A prosthetic foot made of leaf springs needs an outer cover that looks like a left foot and fills a shoe. Positions run forward from the back of the heel and up from the floor.

- Shoe: size 27 (270 mm), 10 mm heel.
- The foot inside reaches from 7 to 249 mm and is up to 64 mm wide. A moulded foam sole, glued in, supports it.
- The rear spring is 52 mm wide and narrows over its last 32 mm to a round tip of 16 mm radius; the top of its end lies 18 mm up. The cover must stop it from lifting out.
- The leg's blade, about 51 mm wide, leaves upward between 45 and 66 mm.
- The foot must go in and out by hand with a shoehorn, without tearing the cover.
- It is worn barefoot at pools; water must run out.
- 400 a year.

The cover has to stretch over a foot longer than its own opening, so it is elastic: EPDM rubber, pressed in a two-part mould round a smooth core. A 2 mm wall lets the finished skin be blown and rolled off that core through the ankle opening, which a thick sole in one piece would prevent. The separate foam sole fills the space.

The edge of the opening takes the shoehorn's pull, so it is thickened inward to 4 mm over at least 5 mm of height. Inside the heel a ledge reaches 6 mm over the spring's end. It is 4 mm thick at its lip and thicker toward the wall, so it bends for fitting and then holds the spring down. Two 4 mm holes, 15 and 110 mm from the back, drain the floor. Five toes, nails and skin folds are moulded into the outside, and the sole rises toward the toes to suit the heeled shoe.

A smooth sole can slip on wet tiles at the pool, so the lower half of the mould gives it ribs across heel and forefoot, 1 mm high, 3 mm wide and 3 mm apart; they stand proud, so the 2 mm wall stays whole. They lift heel and forefoot alike by 1 mm, which leaves the foot's slope in the shoe as it was. The rear drain opens between two ribs, so the floor doesn't shut it.

The part in CadQuery (millimetres):

```python
"""Foot shell. x = 0 at the back of the heel, toes toward -x, inner side toward +y; z = 0 is the lowest of the sole between its ribs."""

import math
import cadquery as cq

SEAT = (-156, 32)  # top of the blade at the bolts
SEAT_SLOPE = 3
SEAT_T = 7  # blade thickness at the bolts
FOOT_W = 64
HEEL_FORE = [14]
HEEL_AFT = [80, (150, -19), 20]
SHELL_L = 270
TIP = 0.04  # radians short of heel and toe at which the sections end
SHELL_WALL = 2
RIM_W, RIM_H, RIM_TOP = 4, 5, 58  # the rim is thickened inward, against tearing
ARCH_FLOOR = 11
SHELL_DRAINS, SHELL_DRAIN_D = [-110, -15], 4  # at the low places of the floor
SHELL_ROWS = [  # x; then in pairs, outer and inner: side, sole, seam, crown; fullness above and below the seam
    (0, 0, 0, 11, 11, 11, 11, 11, 11, 2.2, 2.2),
    (-2, -10, 10, 5, 5, 10, 10, 25, 25, 2.2, 2.2),
    (-6, -17, 17, 1, 1, 10, 10, 42, 42, 2.3, 2.6),
    (-22, -29, 29, 0, 0, 9, 10, 74, 74, 2.4, 3.2),
    (-42, -33, 33, 0, 0, 13, 13, 88, 88, 2.4, 3.6),
    (-60, -33, 33, 0, 0, 21, 20, 90, 90, 2.3, 3.8),
    (-75, -34, 33, 0, 1, 25, 27, 88, 88, 2.2, 3.9),
    (-90, -35, 34, 0, 2, 23, 32, 84, 84, 2.1, 3.8),
    (-110, -38, 36, 0, 2, 19, 35, 76, 78, 2.0, 4.0),
    (-123, -40, 38, 0, 1, 18, 34, 70, 73, 2.0, 3.8),
    (-140, -42, 40, 0, 0, 17, 31, 57, 68, 2.2, 3.0),
    (-160, -44, 43, 2, 1, 17, 27, 46, 60, 2.6, 2.8),
    (-180, -45, 45, 5, 3, 19, 23, 41, 54, 3.0, 2.8),
    (-200, -45, 45, 7, 7, 21, 25, 39.5, 52, 3.3, 2.8),
    (-225, -44, 43, 11, 16, 24, 31, 39.5, 53, 3.4, 2.8),
    (-250, -43, 41, 17, 27, 28, 38, 39, 57, 3.4, 2.8),
    (-263, -40, 39, 23, 33, 30, 42, 38, 56, 3.4, 2.8),
    (-SHELL_L, -34, 33, 32, 46, 32, 46, 32, 46, 3.4, 2.8)]
TOE_ROOT = -150
TOE_LINE = [(0, 34), (0.08, 27), (0.24, 15), (0.4, 5), (0.58, 0), (0.8, 0), (0.92, 1), (1, 5)]  # share of the width from outside, set back
SHELL_RIM = [(-134, 67), (-128, 69.5), (-122, 67.5), (-112, 62.5), (-94, 56), (-68, 50), (-42, 47), (-20, 43), (4, 38)]
SEAM_H = 0.35  # the ridge that the mould leaves
LEDGE = 6
LEDGE_T = 4
LEDGE_RAMP = 8
CLEFTS = [0.14, 0.3, 0.47, 0.66]  # between the toes, as shares of the width
CLEFT_W, CLEFT_DEPTH, CLEFT_NOTCH = 0.17, 1.4, 2
NAILS = [(-258, 23, 13, 13), (-260, 4.5, 7, 6), (-252, -9.5, 7, 6), (-243, -21, 7, 6), (-231, -33, 6, 5)]  # x, y, length, width
NAIL_DEPTH = 0.5
CREASES = [(-38, 29.5, 24, 5), (-33, 34.5, 20, 8), (-30, 39, 16, 10)]  # skin folds on both sides of the heel: x, z, length, slope
CREASE_W, CREASE_DEPTH = 1.2, 0.4
RIBS = [(-42, 11, 36), (-180, 17, 56)]  # across heel and forefoot, against slipping: x of their middle, number, length; the rear drain lies between two
RIB_W, RIB_H = 3, 1  # they stand as far apart as they are wide
ROOM_FROM = -1.5
ROOM_TO = -261
ROOM_SET_BACK = 4  # the room ends this much shorter on the outer side, so that the skin keeps its wall behind the clefts of the small toes


def polar(angle, length=1.0):
    return cq.Vector(math.cos(math.radians(angle)), math.sin(math.radians(angle))) * length


def walk(steps, depth, below, way):
    """Stretches (start, middle, end, slope at the start, turn) from the seat; the course lies depth under it, the line below the course."""
    slope, out = SEAT_SLOPE, []
    here = cq.Vector(*SEAT) + polar(slope - 90, depth + below)
    for step in steps:
        if isinstance(step, tuple):
            radius, turn = math.copysign(step[0], step[1]) + below, way * step[1]
            centre = here + polar(slope + 90, radius)
            points = [centre + polar(slope + turn * k / 2 - 90, radius) for k in range(3)]
        else:
            turn, points = 0, [here + polar(slope, way * step * k / 2) for k in range(3)]
        out.append((*points, slope, turn))
        here, slope = points[2], slope + turn
    return out


def course(fore, aft, depth=0.0, below=0.0):
    """The stretches from front to rear, with one straight across the seat."""
    front = [(c, b, a, slope + turn, -turn) for a, b, c, slope, turn in walk(fore, depth, below, -1)][::-1]
    rear = walk(aft, depth, below, 1)
    a, c = front[-1][0], rear[0][2]
    return [*front[:-1], (a, (a + c) * 0.5, c, SEAT_SLOPE, 0), *rear[1:]]


def tangent(point, slope):
    """The upright plane along a course: x aft along it, y up from it."""
    along = polar(slope)
    return cq.Plane((point.x, 0, point.y), (along.x, 0, along.y), (0, -1, 0))


HEEL = course(HEEL_FORE, HEEL_AFT, SEAT_T)
HEEL_END_PLANE = tangent(HEEL[-1][2], HEEL[-1][3])


def row_at(rows, at):
    """The row at that place, on smooth curves through the rows that never overshoot them."""
    at = min(max(at, rows[0][0]), rows[-1][0])
    k = min(sum(row[0] <= at for row in rows), len(rows) - 1) - 1

    def rate(j, i):
        j = min(max(j, 0), len(rows) - 2)
        return (rows[j + 1][i] - rows[j][i]) / (rows[j + 1][0] - rows[j][0])

    def slope(j, i):
        p, q = rate(j - 1, i), rate(j, i)
        return 2 * p * q / (p + q) if p * q > 0 else 0

    h = rows[k + 1][0] - rows[k][0]
    t = (at - rows[k][0]) / h
    return [(1 + 2 * t) * (1 - t) ** 2 * rows[k][i] + t * (1 - t) ** 2 * h * slope(k, i) + t * t * (3 - 2 * t) * rows[k + 1][i] + t * t * (t - 1) * h * slope(k + 1, i)
            for i in range(1, len(rows[0]))]


def spread(start, end, count):
    return [start + (end - start) * k / count for k in range(count + 1)]


def arch(start, end, crown, fullness, count):
    """Points from start over to end, each with its share of the way across; crown: the height on either side."""
    points = []
    for turn in spread(0, 180, count)[:-1]:
        way = polar(turn)
        way = way * (1 / (abs(way.x) ** fullness + way.y ** fullness) ** (1 / fullness))
        share = (1 - way.x) / 2
        point = start + (end - start) * share
        points.append((point + cq.Vector(0, 0, (crown[0] + (crown[1] - crown[0]) * share - point.z) * way.y), share, way.y))
    return points


def shell_turn(x):
    """Rows are looked up along an angle from heel to toe, so that both ends come out round."""
    return math.acos(1 + 2 * x / SHELL_L)


def shell_section(turn, count, wall=0.0):
    """The section of the skin, or with a wall that of the room inside it: points from the outer to the inner seam, above and below."""
    row = row_at([(shell_turn(row[0]), *row[1:]) for row in SHELL_ROWS], turn)
    inward = (1, -1, 1, 1, 0, 0, -1.2, -1.2, 0, 0)
    outer, inner, *soles, outer_seam, inner_seam, outer_crown, inner_crown, full_above, full_below = [size + way * wall for size, way in zip(row, inward)]
    x = SHELL_L / 2 * (math.cos(turn) - 1) - wall * ((1 + math.cos(turn)) / 2) ** 4
    a, b = cq.Vector(x, outer, outer_seam), cq.Vector(x, inner, inner_seam)
    toes = max((x - TOE_ROOT) / (-SHELL_L - TOE_ROOT), 0)
    shorter = ROOM_SET_BACK * max((x - TOE_ROOT) / (ROOM_TO - TOE_ROOT), 0) ** 8 if wall else 0
    halves = []
    for up, crown, fullness in ((1, (outer_crown, inner_crown), full_above), (-1, soles, full_below)):
        points = []
        for point, share, rise in [*arch(a, b, crown, fullness, count), (b, 1, 0)]:
            groove = 0 if wall else sum(math.cos(math.pi * min(abs(share - cleft) / CLEFT_W, 0.5)) ** 4 for cleft in CLEFTS)
            back = row_at(TOE_LINE, share)[0] * toes ** 2 + CLEFT_NOTCH * groove * toes ** (8 if up > 0 else 14) + shorter * (1 - share)
            depth = CLEFT_DEPTH * (1 if wall else groove) * rise * min((inner_crown - inner_seam) / 12, 1) * math.sin(toes * math.pi / 2) ** 3 if up > 0 else 0
            flash = 0 if wall or rise else SEAM_H * (2 * share - 1)
            points.append(point + cq.Vector(back, flash, -depth))
        halves.append(points)
    return halves


def even_spline(points):
    return cq.Edge.makeSpline(points, parameters=[float(k) for k in range(len(points))])


def shell_loft(start, end, sections, count, wall=0.0):
    halves = [shell_section(turn, count, wall) for turn in spread(start, end, sections)]
    rings = [cq.Wire.assembleEdges([even_spline(upper), even_spline(lower[::-1])]) for upper, lower in halves]
    sides = [face for face in cq.Solid.makeLoft(rings).Faces() if face.geomType() != "PLANE"]
    upper, lower = halves[-1]
    heel_end = cq.Face.makeFromWires(rings[0])
    toe_end = cq.Face.makeRuledSurface(even_spline(upper), even_spline(lower))
    return cq.Solid.makeSolid(cq.Shell.makeShell([*sides, heel_end, toe_end])).fix()


shell_skin = shell_loft(TIP, math.pi - TIP, 40, 72)


def shell_room():
    bead = above_rim([(x, min(z - RIM_H, RIM_TOP)) for x, z in SHELL_RIM]).cut(
        shell_loft(shell_turn(ROOM_FROM), shell_turn(TOE_ROOT), 24, 32, RIM_W))
    ledge = (  # keeps the heel spring down
        cq.Workplane(HEEL_END_PLANE)
        .polyline([(-LEDGE, 0), (LEDGE_RAMP, 0), (LEDGE_RAMP, 3 * LEDGE_RAMP), (-LEDGE, LEDGE_T)])
        .close()
        .extrude(FOOT_W, both=True)
    )
    room = shell_loft(shell_turn(ROOM_FROM), shell_turn(ROOM_TO), 38, 32, SHELL_WALL)
    return cq.Workplane(obj=room).cut(bead).cut(ledge)


def shell_drains():
    return (
        cq.Workplane("XY")
        .pushPoints([(x, 0) for x in SHELL_DRAINS])
        .cylinder(4 * ARCH_FLOOR, SHELL_DRAIN_D / 2)
    )


def above_rim(rim=SHELL_RIM):
    front, back = rim[0], rim[-1]
    return (
        cq.Workplane("XZ")
        .spline(rim)
        .lineTo(back[0], back[1] + SHELL_L)
        .lineTo(front[0], front[1] + SHELL_L)
        .close()
        .extrude(SHELL_L, both=True)
    )


def creases(side):
    folds = cq.Workplane("XZ")
    for x, z, length, slope in CREASES:
        folds = folds.moveTo(x, z).ellipse(length / 2, CREASE_W / 2, rotation_angle=slope)
    return folds.extrude(-side * FOOT_W).cut(shell_skin.moved(cq.Location((0, -side * CREASE_DEPTH, 0))))


def shell_outside():
    nail_bed = shell_skin.moved(cq.Location((0, 0, -NAIL_DEPTH)))
    nails = cq.Workplane("XY")
    for x, y, length, width in NAILS:
        nails.add(
            cq.Workplane("XY", origin=(x, y, SHELL_WALL))
            .box(length, width, SHELL_L, centered=(True, True, False))
            .edges("|Z")
            .fillet(0.4 * min(length, width))
            .cut(nail_bed)
            .solids(">Z")
        )
    return cq.Workplane(obj=shell_skin).cut(nails).cut(creases(1)).cut(creases(-1))


def sole_ribs():
    """They follow the sole, proud of it by their height, and reach up into the foot, where the room cuts them off."""
    ribs = cq.Workplane("XY")
    for x, count, length in RIBS:
        ribs = ribs.union(
            cq.Workplane("XY", origin=(x, 0, -2 * RIB_H))
            .rarray(2 * RIB_W, 2 * RIB_W, count, 1)
            .rect(RIB_W, length)
            .extrude(FOOT_W / 2)
        )
    return ribs.intersect(cq.Workplane(obj=shell_skin.moved(cq.Location((0, 0, -RIB_H)))))


result = (
    shell_outside()
    .union(sole_ribs())
    .cut(above_rim())
    .cut(shell_room())
    .cut(shell_drains())
)
```
